- Carries the thrust of a vertical ball nut to the carriage in front of it.
- Datum: screw axis, at the height midway between the carriage's two screws; y backwards.
- Carriage: rear face at y -23; M4 screws come through it at x 0, z ±5.5, reaching 8.4 mm beyond that face.
- Ball nut, fitted from below: body 14 mm across and 12 mm long above its flange, M3 screws at x ±10.5. It needs 0.5 mm of play to settle on the screw's axis.
- Guide blocks leave 33 mm between them, from y -23 to -13.
- Behind that the bracket runs in a fixed channel 42 mm wide, with its floor at y 11.
- Thrust: 280 N running and 420 N peak, up or down.
- Light oil mist; one needed each year.

The thrust acts 23 mm from the carriage, so the bracket must resist tipping as well as shear. It is a solid milled block of 6061-T6, 28 mm wide and 20 mm high.

At peak the moment is 420 N x 23 mm = 9.7 N m. Tipping about the foot's edge, the two M4 screws lie 4.5 and 15.5 mm away, and the farther one takes about 575 N. Their threads are 10 mm deep and stop short of the bore.

The bore is 14.5 mm, which lets the nut settle before its flange is tightened. The width leaves 2.5 mm to each guide block. The back ends at y 9.5, 1.5 mm from the channel floor, with 2.25 mm of wall behind the bore. The rear corners are cut off at 45 degrees.

The part in FreeCAD (millimetres):

```python
"""Nut bracket."""

import FreeCAD as App
import Part
from FreeCAD import Vector

DOWN = Vector(0, 0, -1)
FRONT = Vector(0, -1, 0)
SIDES = (-1, 1)
PITCH = {2: 0.4, 2.5: 0.45, 3: 0.5, 4: 0.7, 5: 0.8, 6: 1.0, 8: 1.25}
LEAD_IN = 0.4  # chamfer at the mouth of a seat
POINT = 0.3  # height of a 118 degree drill point over its diameter
Z_NUT_D = 14
Z_FLANGE_PITCH = 21
NUT_FLOAT = 0.5  # a nut finds its screw's axis in this play before its flange is tightened
Z_FACE = 70
Z_PLATE_T = 8
CARRIAGE_BACK = Z_FACE + 2 * Z_PLATE_T
Z_SCREW_Y = 109
Z_NUT_Z, Z_BRACKET_H, Z_BRACKET_BACK, Z_NUT_PITCH = 200, 20, [(14, 4), (8.5, 9.5)], 11


def holes(shape, steps, points, face):
    """Holes of (diameter, depth) steps, at points of a face that looks that way."""
    way = face * -1
    for p in points:
        for (d1, z1), (d2, z2) in zip(steps, steps[1:]):
            if z1 == z2:
                continue
            start = Vector(*p) + way * z1
            if d1 == d2:
                cutter = Part.makeCylinder(d1 / 2, z2 - z1, start, way)
            else:
                cutter = Part.makeCone(d1 / 2, d2 / 2, z2 - z1, start, way)
            shape = shape.cut(cutter)
    return shape


def through(d, depth):
    return [(d, 0), (d, depth)]


def tapped(m, depth):
    core, drilled = m - PITCH[m], depth + 3 * PITCH[m]
    return [(m, 0), (m, depth), (core, depth), (core, drilled), (0, drilled + POINT * core)]


def led_in(steps, width=LEAD_IN):
    """The same hole with a chamfer at its mouth."""
    d = steps[0][0]
    return [(d + 2 * width, 0), (d, width), *steps[1:]]


def mirrored(half):
    """An outline from its right half."""
    return half + [(-x, y) for x, y in reversed(half)]


Z_NUT_HOLES = [(0, Z_NUT_Z + s * Z_NUT_PITCH / 2) for s in SIDES]

foot, half = CARRIAGE_BACK - Z_SCREW_Y, Z_BRACKET_H / 2
side = [(Z_BRACKET_BACK[0][0], foot), *Z_BRACKET_BACK]
corners = [Vector(x, y, -half) for x, y in mirrored(side)]
part = Part.Face(Part.makePolygon(corners + corners[:1])).extrude(Vector(0, 0, Z_BRACKET_H))
part = holes(part, led_in(through(Z_NUT_D + NUT_FLOAT, Z_BRACKET_H), 0.3), [(0, 0, -half)], DOWN)
part = holes(part, tapped(3, 7), [(s * Z_FLANGE_PITCH / 2, 0, -half) for s in SIDES], DOWN)
part = holes(part, tapped(4, 10), [(x, foot, z - Z_NUT_Z) for x, z in Z_NUT_HOLES], FRONT)

result = part
Part.show(result)
```
